This piece touches the test mass. It sits on the front of a piezo stack, moves 0.018 mm forward, and snaps back to break contact. The mass is gold-coated, and only gold may touch it, with up to 0.5 N. Low adhesion matters.

From the stack's front face (3 mm square, give or take 0.02, to be centred and keyed):
- a fixed tube ends at -0.8 mm; keep clear of it;
- a 6.3 mm anodised bore surrounds the piece up to 3.5 mm and should guide it;
- a disc spring, bore 3.2 mm, bears at 2.5 mm with 75 N, at worst 175 N, and needs centring;
- a spring guide with a 2.3 mm bore spans 2.9 to 4.9 mm;
- a 3.5 mm cavity ends at 6.5 mm, then tapers to a 1 mm hole that ends at 8.6 mm;
- the contact point is at 8.7 mm.

It is glued to the stack, turned square by a gripper. High vacuum, non-magnetic. Ten a year.

I turn sphere, pin, stem and flange in one chucking, so the contact runs true with the guide. The metal is titanium grade 5, light and non-magnetic, polished and then sputtered with gold.

The flange is 6.26 mm across and 3 mm long, and starts 0.3 mm clear of the tube. Its rear has a seat 3.05 mm square and 0.5 mm deep, with cleared corners. Two flats, 6 mm apart and square to the seat, give the gripper its hold.

A 3.1 mm step, 0.3 mm long, centres the disc spring, and a 2.2 mm stem passes through the guide. The contact pin is 0.8 mm across, which leaves 0.1 mm all round in the hole.

The end is a sphere of 1 mm radius: it tolerates tilt, and a small radius sticks less. The cost is about 650 MPa of peak pressure at 0.5 N. That is why the metal is grade 5: the softer grade 2 begins to yield near 440 MPa in such a contact, so its crown would flatten slightly, and a flatter crown sticks more. Grade 5 begins to yield near 1300 MPa, about twice the pressure here, so the crown stays round.

The part in CadQuery (millimetres):

```python
"""Tip. It lies along X and points to +X, with the origin in the middle of the flange's rear face; the stack's front face is at x = 0.5."""

from math import asin, cos, radians, sin, sqrt, tan
import cadquery as cq

LENGTH, DIAMETER = 74, 10
PLAY = 0.04  # on the diameter of sliding fits, taken off the shaft
LEAD_IN, EDGE = 0.3, 0.1  # depth of the seat's lead-in, and broken edges
PLUG_L = 7
SOCKET_L = 3
STACK_W, CHIP_L, CHIPS, END_PLATE_L = 3, 2, 8, 1
STACK_L = CHIPS * CHIP_L + 2 * END_PLATE_L
SEAT_W = STACK_W + 0.05
SEAT_DEPTH = 0.5
SEAT_LEAD_ANGLE = 30  # of the lead-in round each mouth
SEAT_CORNER_D = 1.2  # cleared corners of the tip's seat
TAIL_L, LUG_L, NECK_L, BODY_L = 11, 2, 3, 8
PIN_L = TAIL_L + LUG_L + NECK_L + BODY_L
SPACER_L = 2.8
FLANGE_L = 3
FLANGE_FLATS, FLANGE_FLATS_L = 6, 1.2  # square to the seat, so that a gripper clocks it to the stack
STEP_D, STEP_L = 3.1, 0.3  # centres the first disc spring
STEM_D, STEM_L, STEM_R = 2.2, 4, 0.6
CONTACT_D, CONTACT_R = 0.8, 1  # so small a radius needs titanium grade 5: grade 2 would yield at 0.5 N
CHAMBER_D = 6.3  # the bore that guides the tip's flange
PIN_X = PLUG_L - SOCKET_L
BACKUP_X = PIN_X + PIN_L - SEAT_DEPTH
SPACER_X = BACKUP_X + STACK_L - SEAT_DEPTH
MAIN_X = SPACER_X + SPACER_L - SEAT_DEPTH
TIP_X = MAIN_X + STACK_L - SEAT_DEPTH
FLANGE_D = CHAMBER_D - PLAY
SEAT_CORNER_SPAN = SEAT_W - SEAT_CORNER_D / 2  # between the centres of the cleared corners
SEAT_MOUTH_W = SEAT_W + 2 * LEAD_IN * tan(radians(SEAT_LEAD_ANGLE))
TIP_L = LENGTH - TIP_X
CONTACT_SAG = CONTACT_R - sqrt(CONTACT_R**2 - (CONTACT_D / 2) ** 2)

# Corners (x, diameter) of the flange and the step, from rear to front.
TIP_PROFILE = [
    (0, 0), (0, FLANGE_D - 2 * EDGE), (EDGE, FLANGE_D), (FLANGE_L - EDGE, FLANGE_D), (FLANGE_L, FLANGE_D - 2 * EDGE),
    (FLANGE_L, STEP_D), (FLANGE_L + STEP_L - EDGE, STEP_D), (FLANGE_L + STEP_L, STEP_D - 2 * EDGE), (FLANGE_L + STEP_L, STEM_D / 1),
]
HALF_ANGLE = asin(CONTACT_D / 2 / CONTACT_R) / 2  # to the middle of the contact's arc

tip = (
    cq.Workplane("XY")
    .polyline([(x, d / 2) for x, d in TIP_PROFILE])
    .lineTo(FLANGE_L + STEM_L - STEM_R, STEM_D / 2)
    .tangentArcPoint((FLANGE_L + STEM_L, STEM_D / 2 - STEM_R), relative=False)
    .lineTo(FLANGE_L + STEM_L, CONTACT_D / 2)
    .lineTo(TIP_L - CONTACT_SAG, CONTACT_D / 2)
    .threePointArc(  # the spherical end of the contact pin
        (TIP_L - CONTACT_R + CONTACT_R * cos(HALF_ANGLE), CONTACT_R * sin(HALF_ANGLE)),
        (TIP_L, 0),
    )
    .close()
    .revolve(360, (0, 0, 0), (1, 0, 0))
)

# square seat for the stack
seat = (
    cq.Workplane("YZ")
    .rect(SEAT_W, SEAT_W)
    .extrude(SEAT_DEPTH)
    .rarray(SEAT_CORNER_SPAN, SEAT_CORNER_SPAN, 2, 2)
    .circle(SEAT_CORNER_D / 2)
    .extrude(SEAT_DEPTH)
)

# The square from which a seat's lead-in narrows.
seat_mouth = cq.Workplane("YZ").rect(SEAT_MOUTH_W, SEAT_MOUTH_W).extrude(LEAD_IN, taper=SEAT_LEAD_ANGLE)

# What goes from both sides of a round to leave two flats.
flats = (
    cq.Workplane("YZ")
    .rarray(FLANGE_FLATS + DIAMETER, 1, 2, 1)
    .rect(DIAMETER, DIAMETER)
    .extrude(FLANGE_FLATS_L)
)

result = tip.cut(seat).cut(seat_mouth).cut(flats)
```
